Lower body of a folding toy quadcopter, 100,000 a year. Millimetres from a ground point on the centreline: x forward, z up.

- Four arms turn about vertical axes at (39.0, ±23.5) and (−35.4, ±24.3). Roots: 12 wide, 7 high, bored 4.5, undersides at z 34.2 and 12.8. From the nose, front arms swing 62° to 173°, rear ones 120.5° to 5.5°; stop and hold them at both ends. A sprung nose opposite each arm reaches radius 6.7.
- Landing: 640 N mm a hinge.
- Battery slides in from the tail to x 20.5: 25 × 12.5, growing to 26.4 × 13.9; floor z 18. Its finger latch, 12 wide, hangs to z 13.1, heel at x −45.9.
- Circuit board: underside z 36, screws at (−26.5, ±9), (23.6, ±12). Contact housing 5 × 9 below it at x 24.5, down to z 22.6. Push switch on top at (−4.7, 0).
- Roof meets it at z 20 behind, 32.5 from x −8.5 to 7.5, 41.5 in front. It closes each hinge from above with a Ø4 journal and a face over the root; a 1.7 screw from below runs up through the hinge into each journal. Extra screws (51.5, ±23).
- Belly cover screws: (2.2, ±13.2), (54.5, ±10.2). The plug of its video lead, 8 × 3, passes through at (33, 0).
- Lamp lenses: Ø9.3 at y ±23.2, z 41.5, front at x 73.1; flange Ø11.2 from x 70.9 to 72.

The arms, board and roof all arrive from above and the battery from behind, so I mould the chassis in ABS with one core and a single slide for the battery tunnel. The tunnel widens toward its mouth by 0.55° a side, which frees the slide and follows the pack's taper.

Walls are 1.2 mm. Each arm drops onto a 4.4 mm post, 5 mm high, with a raised face under the root that reaches 6 mm toward the open arm to steady it. The post can't take a landing alone: 640 N mm would put 79 MPa on it, about twice what ABS bears. The roof's face over the root has to share it, which makes 68 N on each face, 9.45 mm apart. The windows for the arms are open at the top, and their edges are the stops. Beside each post stand two cams for the sprung nose, with 9° ramps; ribs tie the tall ones to the nearest wall.

The tunnel's roof carries the rear board bosses and is cut open in two places, for the battery's heat and for the pins under the board. Three walls at its end locate the contact housing and take the force of plugging. A bar in the keel catches the latch, and a scoop beneath lets a finger reach it.

The part in CadQuery (millimetres):

```python
"""Chassis."""

import math
import cadquery as cq

WALL = 1.2  # body shells
THIN = 1.0  # walls of the arms and the battery
RIB = 1.1
SIDE_DRAFT = 0.7
DRAFT = 1.5
BOSS_DRAFT = 0.6
SHUT_DRAFT = 3  # edges of windows, where one half of the mould shuts on the other
COVE, THIN_COVE = WALL / 2, THIN / 2  # radius of inside corners
SMALL, LARGE = 1.4, 1.7  # tapping screws
PILOT = {SMALL: 1.1, LARGE: 1.35}
CLEAR = {SMALL: 1.6, LARGE: 1.9}
SINK = {SMALL: 3.0, LARGE: 3.6}
BOSS = {SMALL: 3.3, LARGE: 3.8}
CUP = {SMALL: 5.0, LARGE: 5.8}
LEAD_IN = 0.3
ROTOR_X, ROTOR_Y = 77, 95
ARMS = {
    "front": dict(way=1, length=81, heading=62, fold=111, base=32, root=2.2),
    "rear": dict(way=-1, length=82, heading=120.5, fold=115, base=9, root=3.8),
}
TILT_Z = 18.5
RIM_Z, STEP_Z, SKIRT_Z = 41.5, 32.5, 20
RIM = [(-70, SKIRT_Z), (-12, SKIRT_Z), (-8.5, STEP_Z), (7.5, STEP_Z), (8.3, RIM_Z), (90, RIM_Z)]  # the seam of canopy and chassis
TUBE_Y, TUBE_R, TUBE_X, TUBE_BLEND = 23.2, 7, (51.5, 73.3), 1
LENS_D = 9.4
LUG_R = 4.4
BUTTON_X = -4.7
NOSE_SCREW, NOSE_POST_Z = (51.5, 23), 39
TUB_PLAN = [(-49.3, 17.5), (-37.2, 31.5), (-24.6, 31.5), (-17.2, 19.5), (50, 19.5), (62, 14.8)]  # at the front rim
BELLY_SEAM = [(-3.6, 16.3), (38, 16.3), (40, TILT_Z), (90, TILT_Z)]
STERN_X = -4.2  # where the deep rear part begins
KEEL_PLAN, KEEL_Z, KEEL_DRAFT = [(-48.2, 15.6), (-44.5, 18.7), (-4.8, 18.7)], 8.7, 8
SHOULDER_PLAN, SHOULDER_DRAFT = [(20, 16.5), (34, 29.6), (45, 30.5), (55, 30.5), (57, 15)], 3
WINDOW_X = 23  # rear edge of a front arm's window
KEEL_VENTS = dict(x=(-29.5, -22, -14.5), y=(-10.8, 10.8), size=(6, 1.3))
BELLY_SCREWS = [(2.2, 13.2, 9.8), (54.5, 10.2, 12.6)]  # x, y, top of the cup
HATCH_AT, HATCH = (33, 0), (7, 12)  # the video plug passes through
BARREL_R, ROOT_H, END_PLAY = 6, 7, 0.3
POST_D = 4.4
POST_H = 5
POST_LAND = 2.8
SLEEVE_D = 6.9
THRUST_PLAY = 0.05
THRUST_R = 6  # toward the open arm the faces under and over the root reach so far, which keeps it from rocking
NOSE_AT = 179
NOSE_TIP = 6.7
CAMS = {"open": (177, 6.25, 28), "folded": (193, 6.35, 18)}  # angle of the flank when the arm stands there, radius of the crest, angle of the ramp's length; the nose stays pressed in by 0.2 open, 0.1 folded
CAM_RAMP, CAM_EDGE, CAM_BACK, CAM_H = 9, 0.35, 8.1, 6.5
ARM_HALF = 5.9
PACK_X = (-50.6, 20.5)
PACK_HALF = 12.5
PACK_Z = (18, 30.5)
TUNNEL_DRAFT, TUNNEL_PLAY, ROOF_X, RAIL_Y = 0.55, 0.2, (-42.5, 0), 7.8
ROOF_WINDOW = (-23, -9)
LATCH_HALF = 6
LATCH_BUTTON = (-45.9, -35.5)
CATCH_Z, CATCH_GAP, SCOOP_HALF = 14.2, 0.5, 7.2  # top of the bar that the heel drops behind; the finger scoop in the keel, which lays button and grip bare
CONTACT_Y = 2
CONTACT_Z = 25.6
SILL_Z = CONTACT_Z - 1.8
HEADER_X, HEADER, HEADER_PLAY, POCKET_Z = 24.5, (5, 9, 22.6), 0.1, 28.5  # the blades' housing: length, width, its foot; it stands in a pocket of the chassis
FLIGHT_Z = 36
FLIGHT_SCREWS = [(-26.5, 9), (23.6, 12)]
LAMP_X = 65.5


def slope(angle):
    return math.tan(math.radians(angle))


def polar(r, angle, about=(0, 0)):
    return about[0] + r * math.cos(math.radians(angle)), about[1] + r * math.sin(math.radians(angle))


def both(half):
    """A whole outline from its left half, which runs from tail to nose."""
    return [(x, -y) for x, y in half] + half[::-1]


def oblong(x0, x1, y0, y1):
    return [(x0, y0), (x1, y0), (x1, y1), (x0, y1)]


def drawn_in(outline, by):
    """The outline with every side moved inward."""
    pairs = list(zip(outline, outline[1:] + outline[:1]))
    hand = math.copysign(1, sum(a[0] * b[1] - a[1] * b[0] for a, b in pairs))
    normals = [cq.Vector(a[1] - b[1], b[0] - a[0], 0).normalized() * hand for a, b in pairs]
    moves = [(m + n) * (by / (1 + m.dot(n))) for m, n in zip(normals[-1:] + normals, normals)]
    return [(x + m.x, y + m.y) for (x, y), m in zip(outline, moves)]


def faceted(rings):
    """A solid with flat faces through rings of corners."""
    sides = [[a[k - 1], a[k], b[k], b[k - 1]] for a, b in zip(rings, rings[1:]) for k in range(len(a))]
    faces = [cq.Face.makeFromWires(cq.Wire.makePolygon(corners, close=True)) for corners in (rings[0], rings[-1], *sides)]
    return cq.Workplane(obj=cq.Solid.makeSolid(cq.Shell.makeShell(faces)).fix())


def drafted(outline, z0, z1, draft, at=None, inset=0):
    """A prism from z0 to z1 that has the outline at height `at` and narrows upward by the draft, or downward if that is negative."""
    at = z0 if at is None else at
    return faceted([[(x, y, z) for x, y in drawn_in(outline, inset + (z - at) * slope(draft))] for z in (z0, z1)])


def across(side, half=60):
    """A prism along Y with this outline in X and Z."""
    return cq.Workplane("XZ").polyline(side).close().extrude(half, both=True)


def under(line, depth=60):
    return across([*line, (line[-1][0], -depth), (line[0][0], -depth)])


def post(at, d, root, tip, draft=BOSS_DRAFT):
    """A round boss, d across at its tip, that thickens toward its root."""
    height = abs(tip - root)
    way = cq.Vector(0, 0, math.copysign(1, tip - root))
    return cq.Workplane(obj=cq.Solid.makeCone(d / 2 + height * slope(draft), d / 2, height, cq.Vector(at[0], at[1], root), way))


def rod(d, start, end):
    way = cq.Vector(end) - cq.Vector(start)
    return cq.Workplane(obj=cq.Solid.makeCylinder(d / 2, way.Length, cq.Vector(start), way))


def pilot(at, screw, mouth, floor):
    """A cored hole for a tapping screw, with its lead-in."""
    way, d = math.copysign(1, floor - mouth), PILOT[screw]
    hole = post(at, d - abs(floor - mouth) * slope(BOSS_DRAFT), mouth, floor)
    return hole.union(post(at, d, mouth - way * 0.05, mouth + way * LEAD_IN, 35))


def inside_corners(body, longer=0):
    """The edges of that length or more at which the last feature has left two faces meeting in a sharp hollow."""
    old = {edge.hashCode() for edge in body.end().edges().vals()}
    solid, normals, corners = body.val(), {}, []
    for face in body.faces().vals():
        for edge in face.Edges():
            key = edge.hashCode()
            if key in old or edge.Length() < longer:
                continue
            middle = edge.positionAt(0.5)
            normal = face.normalAt(middle)
            other = normals.setdefault(key, normal)
            # beside a hollow edge, a step out of one face and into the other stays in the material
            if normal.cross(other).Length > 0.5 and solid.isInside(middle + (normal - other) * 0.01):
                corners.append(edge)
    return corners


def blended(block, *ways):
    """The block with its edges rounded, except those of the faces that lie furthest these ways."""
    rims = {edge.hashCode() for way in ways for edge in block.faces(way).edges().vals()}
    return block.newObject([edge for edge in block.edges().vals() if edge.hashCode() not in rims]).fillet(COVE)


def pair(shape):
    return shape.mirror("XZ", union=True)


def hinge_at(end):
    arm = ARMS[end]
    return polar(-arm["length"], arm["heading"], (arm["way"] * ROTOR_X, ROTOR_Y))


def hinge_floor(end):
    """The face of the chassis under the arm's root."""
    return ARMS[end]["base"] + ARMS[end]["root"] - END_PLAY


def tubes(inset, way):
    """The two lamp tubes, their ends drafted for the half that lies on that side of the seam."""
    end = [(TUBE_X[1] - inset - way * dz * slope(DRAFT), RIM_Z + dz) for dz in (-10, 10)]
    axis = RIM_Z - way * 0.05
    tube = rod(2 * (TUBE_R - inset), (TUBE_X[0], TUBE_Y, axis), (TUBE_X[1] + 2, TUBE_Y, axis))
    tube = tube.intersect(across([(40, end[0][1]), *end, (40, end[1][1])]))
    return pair(tube if inset else tube.faces(">X").edges().fillet(TUBE_BLEND))


def lens_holes():
    return pair(rod(LENS_D, (TUBE_X[1] - 2, TUBE_Y, RIM_Z), (TUBE_X[1] + 2, TUBE_Y, RIM_Z)))


def lens_lugs(way):
    """They stand behind each lens's flange."""
    x = TUBE_X[1] - WALL - 1.3
    z0, z1 = sorted(RIM_Z + way * r for r in (LUG_R, TUBE_R - WALL / 2))
    return pair(drafted(oblong(x - RIB, x, TUBE_Y - 1.2, TUBE_Y + 1.2), z0, z1, -way))


def tunnel_at(x, grow=0):
    """Half width, floor and roof of the battery tunnel, which widens toward its mouth."""
    more = (PACK_X[1] - x) * slope(TUNNEL_DRAFT) + TUNNEL_PLAY + grow
    return PACK_HALF + more, PACK_Z[0] - more, PACK_Z[1] + more


def tunnel():
    """The room for the battery and, under its rear part, for its latch: what the mould's slide forms."""
    def ring(x, y0, y1, z0, z1):
        return [(x, y, z) for y, z in oblong(y0, y1, z0, z1)]

    mouth, rings = -70, []
    for x in (mouth, PACK_X[1] + TUNNEL_PLAY):
        half, floor, roof = tunnel_at(x)
        rings.append(ring(x, -half, half, floor, roof))
    room = blended(faceted(rings), "<X")
    for y0, y1, z in ((-SCOOP_HALF, SCOOP_HALF, CATCH_Z), (RAIL_Y + 0.6, 13.1, KEEL_Z + 1.1), (-13.1, -RAIL_Y - 0.6, KEEL_Z + 1.1)):
        leans = [(x, (x - PACK_X[0]) * slope(TUNNEL_DRAFT)) for x in (mouth, STERN_X - 1.8)]
        room = room.union(blended(faceted([ring(x, y0 + lean, y1 - lean, z + lean, 20) for x, lean in leans]), "<X", ">Z"))
    return room


def underside(inset):
    rear = hinge_floor("rear") - WALL
    line = [(-70, rear), (STERN_X, rear), *BELLY_SEAM, (90, 60), (-70, 60)]
    return across(drawn_in(line, inset))


def chassis_skin(inset):
    """The chassis's outer body, or what lies so far under its surface; it runs on above the seam."""
    top, rear = RIM_Z + 3, hinge_floor("rear") - WALL
    return (
        drafted(both(TUB_PLAN), 5, top, -SIDE_DRAFT, RIM_Z, inset)
        .intersect(underside(inset))
        .union(drafted(both(KEEL_PLAN), KEEL_Z + inset, rear + inset + 0.2, -KEEL_DRAFT, rear, inset))
        .union(drafted(both(SHOULDER_PLAN), hinge_floor("front") - WALL + inset, top, -SHOULDER_DRAFT, RIM_Z, inset))
        .union(tubes(inset, -1))
    )


def arm_windows(end):
    """What each root sweeps; the two edges stop the arm open and folded."""
    arm = ARMS[end]
    at, way, half = hinge_at(end), arm["way"], ARM_HALF - arm["root"] * slope(DRAFT) + 0.03
    opened, folded = arm["heading"], arm["heading"] + way * arm["fold"]
    first, last = polar(half, opened - way * 90, at), polar(half, folded + way * 90, at)
    edge = [polar(20, folded, last), last] if end == "rear" else [(WINDOW_X, 34), (WINDOW_X, 17.5), (at[0], 17.5)]
    outline = [first, polar(16, opened, first), polar(22, (opened + folded) / 2, at), *edge]
    floor = hinge_floor(end)
    top = floor + ROOT_H + 2
    sweep = [at, *(polar(9, folded - way * angle, at) for angle in (NOSE_AT - 7, NOSE_AT + 25, NOSE_AT + 55))]  # of the detent's nose
    nose = post(at, 2 * NOSE_TIP + 0.2, top, floor, DRAFT).intersect(drafted(sweep, floor, top, -DRAFT))
    barrel = post(at, 2 * BARREL_R + 0.5, top, floor, DRAFT)
    return pair(drafted(outline, floor, top, -SHUT_DRAFT).union(barrel).union(nose))


def scoop():
    """The recess between the battery's rails, and the window in its roof for the latch's button."""
    roof = [(x, CATCH_Z - WALL + (x - PACK_X[0]) * slope(TUNNEL_DRAFT)) for x in (-60, 0)]
    recess = drafted(oblong(-56, STERN_X - 2, 0.1 - SCOOP_HALF, SCOOP_HALF - 0.1), KEEL_Z - 1, CATCH_Z, 1, CATCH_Z).intersect(under(roof))
    window = oblong(LATCH_BUTTON[0] - CATCH_GAP, LATCH_BUTTON[1] + 2.5, -LATCH_HALF - 0.7, LATCH_HALF + 0.7)
    return blended(recess, "<X", "<Z").union(drafted(window, CATCH_Z - 2, CATCH_Z + 1, 1, CATCH_Z))


def roof_openings():
    """Over the battery, for its heat and under the motor sockets' pins; and through the tunnel's end, for the contact blades and the vestiges of the pack's gates."""
    half = tunnel_at(PACK_X[1])[0] - COVE - 0.1
    rear, front = [drafted(oblong(x0, x1, -half, half), PACK_Z[1] - 1, FLIGHT_Z - 1, -1) for x0, x1 in (ROOF_WINDOW, (ROOF_X[1], PACK_X[1]))]
    blades = drafted(oblong(PACK_X[1] - 1, HEADER_X, -CONTACT_Y - 1, CONTACT_Y + 1), SILL_Z - 1.5, FLIGHT_Z - 1, -1)
    return front.union(blades).union(rear)


def header_pocket():
    """Three walls on the tunnel's end, with a lead-in: they locate the blades' housing and take the force of plugging."""
    back, front, half = PACK_X[1] + TUNNEL_PLAY + WALL / 2, HEADER_X + HEADER[0] / 2 + HEADER_PLAY, HEADER[1] / 2 + HEADER_PLAY
    root, room = BELLY_SEAM[0][1] + WALL / 2, oblong(back - 3, front, -half, half)
    return (
        drafted(oblong(back, front + RIB, -half - RIB, half + RIB), root, POCKET_Z, BOSS_DRAFT, POCKET_Z)
        .cut(drafted(room, root - 1, POCKET_Z + 1, -BOSS_DRAFT, HEADER[2]))
        .cut(drafted(room, POCKET_Z - 0.7, POCKET_Z + 0.1, -30))
    )


skin = chassis_skin(0)


def cam(end, which, root):
    """One of the left hinge's two cams, from that height up."""
    arm, at, floor = ARMS[end], hinge_at(end), hinge_floor(end)
    flank, crest, length = CAMS[which]
    start, rings = arm["heading"] + arm["way"] * (arm["fold"] * (which == "folded") - flank), []
    for z in (root, floor + CAM_H):
        ramp = [(crest * math.exp(slope(CAM_RAMP) * math.radians(length * k / 2)), start + arm["way"] * length * k / 2) for k in range(3)]
        grow = (floor + CAM_H / 2 - z) * slope(BOSS_DRAFT)
        spread = [-arm["way"] * k * math.degrees(grow / crest) for k in (1, 0, -1)]
        face = [cq.Vector(*polar(r - grow, a + more, at), z) for (r, a), more in zip(ramp, spread)]
        back = [cq.Vector(*polar(CAM_BACK + grow, a + more, at), z) for (_, a), more in zip(ramp, spread)]
        outline = cq.Face.makeFromWires(cq.Wire.assembleEdges([
            cq.Edge.makeThreePointArc(*face),
            cq.Edge.makeLine(face[2], back[2]),
            cq.Edge.makeThreePointArc(*back[::-1]),
            cq.Edge.makeLine(back[0], face[0]),
        ]))
        rings.append(outline.fillet2D(CAM_EDGE, outline.Vertices()).outerWire())
    return cq.Workplane(obj=cq.Solid.makeLoft(rings, True)).intersect(skin)


walls = [(x, tunnel_at(x, WALL)[0]) for x in (-48.3, PACK_X[1] + TUNNEL_PLAY + WALL)]
roof = [(-70, SKIRT_Z - 0.4), (ROOF_X[0] - 0.3, SKIRT_Z - 0.4), *((x, tunnel_at(x, WALL)[2]) for x in (ROOF_X[0], 40))]
block = (
    drafted(both(walls), 9, FLIGHT_Z - 2, BOSS_DRAFT, PACK_Z[1])
    .intersect(under(roof))
    .intersect(underside(WALL / 2).union(drafted(oblong(-47.4, STERN_X - 1.2, -17, 17), KEEL_Z + 0.6, 13, 0)))
)
chassis = skin.intersect(under(RIM)).union(block)

# hollow, round the block that holds the battery tunnel
chassis = chassis.cut(chassis_skin(WALL).cut(block))
corners = [edge for edge in inside_corners(chassis, 8) if KEEL_PLAN[0][0] + 1 <= edge.positionAt(0.5).x <= LAMP_X]
corners = [edge for edge in corners if all(abs(edge.positionAt(0.5).z - hinge_floor(end)) > 0.01 for end in ARMS)]  # the arms turn on these floors
chassis = chassis.newObject(corners).fillet(COVE)
for end in ARMS:
    chassis = chassis.cut(arm_windows(end))
chassis = chassis.cut(lens_holes()).union(lens_lugs(-1))

# battery tunnel
chassis = chassis.cut(tunnel()).cut(roof_openings()).cut(scoop())
chassis = chassis.union(header_pocket())
corners = [edge for edge in inside_corners(chassis, 4) if edge.positionAt(0.5).z < HEADER[2] - 1]
chassis = chassis.newObject(corners).fillet(THIN_COVE)
chassis = chassis.cut(
    cq.Workplane(origin=(0, 0, KEEL_Z))
    .pushPoints([(x, y) for x in KEEL_VENTS["x"] for y in KEEL_VENTS["y"]])
    .slot2D(*KEEL_VENTS["size"])
    .extrude(2)
)

# hinge posts, their screws' collars and the detents' cams
for end, arm in ARMS.items():
    (x, y), floor = hinge_at(end), hinge_floor(end)
    collar = (
        cq.Workplane(origin=(x, (17.9 + y + 2.9) / 2, floor - WALL + 0.1))
        .rect(2 * 2.9, y + 2.9 - 17.9)
        .extrude(-1.5)
        .edges("|Z")
        .fillet(2.4)
    )
    chassis = chassis.union(pair(collar))
    land, neck, slim = floor + POST_LAND, floor + POST_H - LEAD_IN, POST_D - 2 * (POST_H - LEAD_IN - POST_LAND) * slope(DRAFT)
    pivot = (
        rod(POST_D, (x, y, floor - 0.5), (x, y, land))
        .union(post((x, y), slim, land, neck, DRAFT))
        .union(post((x, y), slim - 2 * LEAD_IN, neck, floor + POST_H, 45))
    )
    chassis = chassis.union(pair(pivot))
    thrust = post(polar(THRUST_R / 2 - SLEEVE_D / 4, arm["heading"], (x, y)), THRUST_R + SLEEVE_D / 2, floor - 0.1, floor + END_PLAY - THRUST_PLAY, 60)
    chassis = chassis.union(pair(thrust.intersect(skin)))
    # the open cam stands on the bottom, and a rib ties it to the nearest wall
    root = (BELLY_SEAM[0][1] if end == "front" else KEEL_Z) + WALL / 2
    chassis = chassis.union(pair(cam(end, "open", root))).union(pair(cam(end, "folded", floor - 0.5)))
    u, v = polar(CAM_BACK - 0.8, arm["heading"] + arm["way"] * (8 - CAMS["open"][0]), (x, y))
    wall, top = (18.6, floor) if end == "front" else (tunnel_at(u, WALL / 2)[0], floor + CAM_H - 0.5)
    chassis = chassis.union(pair(drafted(oblong(u - RIB / 2, u + RIB / 2, *sorted((v, wall))), root, top, BOSS_DRAFT, top)))
    seat = floor - WALL
    chassis = chassis.cut(pair(rod(SINK[LARGE], (x, y, seat - 2), (x, y, seat))))
    chassis = chassis.cut(pair(rod(CLEAR[LARGE], (x, y, seat), (x, y, seat + WALL + POST_H))))

# cups for the nose screws
chassis = chassis.union(pair(post(NOSE_SCREW, CUP[LARGE], hinge_floor("front") - WALL / 2, NOSE_POST_Z)))
chassis = chassis.newObject(inside_corners(chassis, 4)).fillet(COVE)
chassis = chassis.cut(pair(post(NOSE_SCREW, SINK[LARGE], 32, NOSE_POST_Z - WALL)))
chassis = chassis.cut(pair(rod(CLEAR[LARGE], (*NOSE_SCREW, NOSE_POST_Z - 2), (*NOSE_SCREW, NOSE_POST_Z))))

# bosses for the flight board, and a post under its switch
for at, root in zip(FLIGHT_SCREWS, (tunnel_at(FLIGHT_SCREWS[0][0], THIN / 2)[2], BELLY_SEAM[0][1] + WALL / 2)):
    chassis = chassis.union(pair(post(at, BOSS[SMALL], root, FLIGHT_Z)))
    if at[0] < PACK_X[1]:  # these stand free on the tunnel's roof; the front ones lean on its end
        chassis = chassis.newObject(inside_corners(chassis)).fillet(THIN_COVE)
    chassis = chassis.cut(pair(pilot(at, SMALL, FLIGHT_Z, max(root + 0.6, FLIGHT_Z - 4.5))))
chassis = chassis.union(post((BUTTON_X, 0), 1.8, tunnel_at(BUTTON_X, THIN / 2)[2], FLIGHT_Z))

# bosses for the belly cover and the hatch for its lead
for (x, y, z), seam in zip(BELLY_SCREWS, (BELLY_SEAM[0][1], TILT_Z)):
    chassis = chassis.union(pair(post((x, y), BOSS[LARGE], seam + WALL / 2, z)))
    chassis = chassis.newObject(inside_corners(chassis)).fillet(COVE)
    chassis = chassis.cut(pair(pilot((x, y), LARGE, z, seam - 0.2)))
chassis = chassis.cut(
    cq.Workplane(origin=(*HATCH_AT, BELLY_SEAM[0][1] - 1))
    .rect(*HATCH)
    .extrude(3)
    .edges("|Z")
    .fillet(2)
)

result = chassis
```
